Two skateboard wheels run on this part, one at each end of an aluminium truck body 127 mm wide, which is cast around it and must never let it turn or slide. Outward from each end face of the body come a 0.8 mm washer, a 7 mm bearing, a 10 mm spacer, a 7 mm bearing, another 0.8 mm washer and a 6.4 mm lock nut with 5/16-24 UNF thread. The bearings have 8 mm bores, and riders change them by hand. A landing puts 1.5 kN on each wheel, centred 12.8 mm outside the body. It works outdoors, with dust and some damp, and 100,000 are needed a year.

The 8 mm bearings cap the thickness, so strength has to come from the steel. At 7.94 mm the bar slips through the bearings by hand, and a landing bends it with 1,500 x 12.8 / 49 = 390 MPa at the casting's end face. Mild steel would stay bent; 42CrMo4 hardened to 34 HRC doesn't.

The length adds up from the stack: 127 + 2 x (0.8 + 7 + 10 + 7 + 0.8 + 6.4) = 191 mm. At 193 mm, 1 mm shows beyond each nut, which covers the 0.8 mm end chamfer. The thread is 10 mm long, so it starts inside the nut's face and the nut can clamp the stack fully.

It is cut from drawn wire, and its threads are rolled. The middle is knurled to key into the casting. The plating is nickel, because zinc would melt when the aluminium is poured.

CAD program (OpenSCAD, mm):

```openscad
// Axle. A slip fit in the 608 bearings. The knurl in the middle, round which the hanger is cast, is drawn plain

$fn = 96;

axle_d = 7.94;
axle_l = 193;
axle_chamfer = 0.8;

module axle() {
    rotate_extrude()
        polygon([
            [0, -axle_l / 2],
            [axle_d / 2 - axle_chamfer, -axle_l / 2],
            [axle_d / 2, -axle_l / 2 + axle_chamfer],
            [axle_d / 2, axle_l / 2 - axle_chamfer],
            [axle_d / 2 - axle_chamfer, axle_l / 2],
            [0, axle_l / 2]
        ]);
}

axle();
```
